- The driven gear of a slow spur pair that turns a sensor head; 100 a year.
- Datum: underside of the teeth, on the shaft's axis, z up.
- Mates with a brass pinion of module 1, 28 teeth and 6 mm width, at 36 mm centres.
- Sits on a 12 mm steel shaft that ends at z -5, with a flat 6.5 mm long from there to z 1.5.
- Must bear on the inner ring of a 12 x 21 mm ball bearing at z 9.
- A fixed plate lies below at z -6.
- A Hall switch 3 mm under the teeth, 16.5 mm from the axis, must sense one position a turn by a 4 x 2 mm round magnet. Seen from above, the magnet lies 120 degrees anticlockwise from the shaft's flat, which puts it over the switch when the head looks ahead.
- Torque: 1.4 N m with the motor stalled. About 18 rpm, dry.

The centres and the pinion fix 44 teeth. At stall the teeth carry 1.4 N m / 22 mm = 64 N on 6 mm of width. That is roughly 27 MPa at the root, so 6061 aluminium is strong enough, and it runs well against brass at this speed. The blank is turned and reamed, then the teeth are hobbed with 0.1 mm of backlash allowance.

Below the teeth is a hub, 22 mm across and 5.5 mm long, which clears the plate by 0.5 mm. Its wall gives an M3 set screw 5 mm of thread, and the screw bears on the shaft's flat.

Above the teeth a nose, 14.8 mm in diameter, reaches z 9. It touches the bearing's inner ring only and keeps clear of the outer one.

The magnet is glued into a drilled pocket of 4.1 mm in the underside, flush with it. The pocket lies between hub and tooth roots and stops halfway through the web.

The part in build123d (millimetres):

```python
"""Pan gear."""

import math
from build123d import *

LEAD_IN = 0.4  # chamfer at the mouth of a bore
DECK_Z = 110
RISER = 15
FLOOR_Z = DECK_Z + RISER
MAST_BASE_T = 4
PILLAR_LOW = 60
PILLAR_HIGH = 15
PAN_PLATE_T = 3
MAST_Z = FLOOR_Z + MAST_BASE_T
MOTOR_PLATE_Z = MAST_Z + PILLAR_LOW
PAN_PLATE_Z = MOTOR_PLATE_Z + PAN_PLATE_T + PILLAR_HIGH
PAN_MODULE = 1
PAN_TEETH = 44
GEAR_W = 6
GEAR_Z = 198
GEAR_HUB = (22, 5.5)
GEAR_SET = -2.5
INDEX_R = 16.5
INDEX_ANGLE = 120
MAGNET = (4, 2)
MAGNET_SEAT, DRILL_POINT = MAGNET[0] + 0.1, 0.3  # a 118 degree point is 0.3 diameters long
PAN_BEARING = (12, 21, 5)  # 6801
SHAFT_NECK = (14.8, 6)


def polar(radius, angle, centre=(0, 0)):
    return (centre[0] + radius * math.cos(math.radians(angle)), centre[1] + radius * math.sin(math.radians(angle)))


GEAR_R = PAN_MODULE * (PAN_TEETH / 2 + 1)
GEAR_NOSE = PAN_PLATE_Z - GEAR_Z
GEAR_OUTSIDE = [(GEAR_HUB[0] / 2, -GEAR_HUB[1]), (GEAR_HUB[0] / 2, 0), (GEAR_R, 0), (GEAR_R, GEAR_W), (SHAFT_NECK[0] / 2, GEAR_W), (SHAFT_NECK[0] / 2, GEAR_NOSE)]
GEAR_BACKLASH, GEAR_BORE = 0.1, PAN_BEARING[0] + 0.02


def outline(*corners, mode=Mode.ADD):
    """A polygon; a third number rounds that corner."""
    with BuildSketch() as shape:
        Polygon(*[c[:2] for c in corners], align=None)
        for c in corners:
            if len(c) > 2:
                fillet(shape.vertices().sort_by_distance((c[0], c[1], 0))[0], c[2])
    add(shape.sketch, mode=mode)


def rounds(plane, d, places, start, end, mode=Mode.ADD):
    """Cylinders that stand on the plane from start to end."""
    with BuildSketch(plane.offset(start)) as section:
        with Locations(*places):
            Circle(d / 2)
    extrude(section.sketch, end - start, mode=mode)


def drill(plane, d, places, start=-200, end=200):
    rounds(plane, d, places, start, end, Mode.SUBTRACT)


def turned(*section, mode=Mode.ADD):
    with BuildSketch(Plane.XZ) as half:
        outline(*section)
    revolve(half.sketch, Axis.Z, mode=mode)


def bored(outside, bore):
    turned((bore / 2, outside[0][1]), *outside, (bore / 2, outside[-1][1]))


def lead_in(d, z, inward):
    turned((0, z), (d / 2 + LEAD_IN, z), (d / 2, z + inward * LEAD_IN), (0, z + inward * LEAD_IN), mode=Mode.SUBTRACT)


def teeth(module, count, angles, backlash):
    """Involute teeth of 20 degrees on their root circle, one at each angle."""
    pitch, root, tip = module * count / 2, module * (count / 2 - 1.25), module * (count / 2 + 1)
    base = pitch * math.cos(math.radians(20))
    roll = lambda r: math.sqrt(max(r / base, 1) ** 2 - 1) - math.acos(min(base / r, 1))
    half = lambda r: math.degrees((math.pi * module / 2 - backlash) / 2 / pitch + roll(pitch) - roll(r))
    foot = max(base, root)
    flank = [foot, (foot + tip) / 2, tip]
    with BuildSketch() as tooth:
        with BuildLine():
            ThreePointArc(*[polar(r, -half(r)) for r in flank])
            ThreePointArc(polar(tip, -half(tip)), (tip, 0), polar(tip, half(tip)))
            ThreePointArc(*[polar(r, half(r)) for r in flank[::-1]])
            Polyline(polar(foot, half(foot)), polar(root - 1, half(foot)), polar(root - 1, -half(foot)), polar(foot, -half(foot)))
        make_face()
    Circle(root)
    with Locations(*[Rot(0, 0, a) for a in angles]):
        add(tooth.sketch)


def make_gear(outside, bore, count, set_z):
    """A spur gear with a hub and an M3 set screw; z = 0 is the underside of the teeth."""
    with BuildPart() as gear:
        bored(outside, bore)
        lead_in(bore, outside[0][1], 1)
        with BuildSketch():
            Circle(PAN_MODULE * count)
            with BuildSketch(mode=Mode.SUBTRACT):
                teeth(PAN_MODULE, count, [360 * k / count for k in range(count)], GEAR_BACKLASH)
        extrude(amount=GEAR_W, mode=Mode.SUBTRACT)
        drill(Plane.YZ, 3, [(0, set_z)], 0, 20)
    return gear.part


spot = polar(INDEX_R, INDEX_ANGLE)
with BuildPart() as gear:
    add(make_gear(GEAR_OUTSIDE, GEAR_BORE, PAN_TEETH, GEAR_SET))
    with BuildSketch(Plane((*spot, 0), x_dir=(1, 0, 0), z_dir=(0, -1, 0))) as pocket:
        outline((0, 0), (MAGNET_SEAT / 2, 0), (MAGNET_SEAT / 2, MAGNET[1]), (0, MAGNET[1] + DRILL_POINT * MAGNET_SEAT))
    revolve(pocket.sketch, Axis((*spot, 0), (0, 0, 1)), mode=Mode.SUBTRACT)

result = gear.part
```
